A toothed belt along each side wall pulls the cargo shutter open and shut. This part ties the shutter's end bar to the belt. Measure inward from the wall and down from the end bar's underside.

The belt is T5, 6 mm wide, centred 6 in. Its toothed face looks down, 13.7 below the bar, and its back is 1 mm higher. A plastic guide fills the space from the wall to 8 in, from 0 to 8 down, so you have to go round it. The cargo tub's rim lies from 19 in onward and comes up to 12 down; stay clear of it too. The bar takes two 2.9 mm tapping screws from above, 23 in and 14 apart along the belt. One clamp of the two also carries a magnet, 6 mm across and 3 thick, its axis along the belt, 7 in and 19.5 down; a switch on the wall begins 25.5 down.

If the lid jams, one belt can pull with 102 N. The belt is endless and already fitted when this goes on. 600 a year.

The way round the guide gives a hooked shape with a toothed slot, small and needed 600 times a year. Powder-printed PA12 makes it in one piece without a tool, and the nylon is tough enough for thread-forming screws.

A block under the bar takes the two screws in 2.3 mm holes. From there the part passes down beside the guide, 2 mm clear, and reaches out beneath it with about 0.4 mm to spare. The slot for the belt is 1.3 mm high and open toward the wall, so the clamp pushes on sideways over the fitted belt. Five gaps at 5 mm pitch hold its teeth, so the pull doesn't rely on friction. The clamp is 28 mm long, and the next tooth at each end, 15 mm from the middle and 2.65 mm wide at its root, would overlap it by 0.3 mm. So one more gap at each end, at the same pitch, sets the end back by 0.5 mm there and clears that tooth by nearly 0.2 mm.

The belt runs 17 mm outside the screws. At 102 N that twists with 1.7 N·m, or 124 N on each screw. With its half of the pull, 51 N at right angles to that, each bears 134 N sideways. The belt also pulls 14 mm below the bar, which tips the clamp about its end, 21 mm from the far screw, and draws on that screw with up to 68 N. The magnet slips edgewise into a pocket from below and is glued there. Both clamps have the pocket, so there is one part for both sides.

The model, in FreeCAD:

```python
"""Belt clamp. x points toward the wall, whose inner face is x = 254; z points up, and the end bar's underside is z = 598; y = 0 is midway between the screws."""

import math
import FreeCAD as App
import Part
from FreeCAD import Vector

SLAT_Z = 602
SLAT_R = 4
SHAFT_Z = 572
BELT_X, BELT_W, BELT_PITCH, PULLEY_TEETH = 248, 6, 5, 16  # T5
PULLEY_R = PULLEY_TEETH * BELT_PITCH / (2 * math.pi)
BELT_R = (PULLEY_R - 0.4, PULLEY_R + 0.6)  # inside and back of the belt
BELT_CLAMP_X = 231
BELT_CLAMP_PITCH = 14
BELT_JAW = 9
MAGNET = (6, 3)
MAGNET_AT = (247, 578.5)

x, under = BELT_X, SLAT_Z - SLAT_R
low, high = SHAFT_Z + BELT_R[0], SHAFT_Z + BELT_R[1] + 0.3
section = [(BELT_CLAMP_X - 5, under), (BELT_CLAMP_X - 5, high + 2.5), (x - 10, high + 2.5), (x - 10, low - BELT_JAW), (x + 4, low - BELT_JAW), (x + 4, low), (x - BELT_W / 2 - 0.1, low), (x - BELT_W / 2 - 0.1, high), (x + 4, high), (x + 4, high + 4), (x - 4, high + 4), (x - 4, under)]
points = [Vector(px, -BELT_CLAMP_PITCH, pz) for px, pz in section]
clamp = Part.Face(Part.makePolygon(points + points[:1])).extrude(Vector(0, 2 * BELT_CLAMP_PITCH, 0))

cuts = []
for k in range(-3, 4):  # the belt's teeth lie in these gaps; the outermost two set the ends back from the next teeth
    cuts.append(Part.makeBox(BELT_W / 2 + 4.1, 3, 1.5, Vector(x - BELT_W / 2 - 0.1, k * BELT_PITCH - 1.5, low - 1.5)))
for s in (1, -1):
    cuts.append(Part.makeCylinder(2.3 / 2, 11, Vector(BELT_CLAMP_X, s * BELT_CLAMP_PITCH / 2, under - 11)))

# the magnet goes in edgewise from below
mx, mz = MAGNET_AT
r = MAGNET[0] / 2 + 0.1
y = -MAGNET[1] / 2 - 0.1
left, right = Vector(mx - r, y, mz), Vector(mx + r, y, mz)
down = Vector(0, 0, -MAGNET[0])
pocket = Part.Wire([
    Part.Arc(left, Vector(mx, y, mz + r), right).toShape(),
    Part.LineSegment(right, right + down).toShape(),
    Part.LineSegment(right + down, left + down).toShape(),
    Part.LineSegment(left + down, left).toShape(),
])
cuts.append(Part.Face(pocket).extrude(Vector(0, MAGNET[1] + 0.2, 0)))

for tool in cuts:
    clamp = clamp.cut(tool)

result = clamp.removeSplitter()
Part.show(result)
```
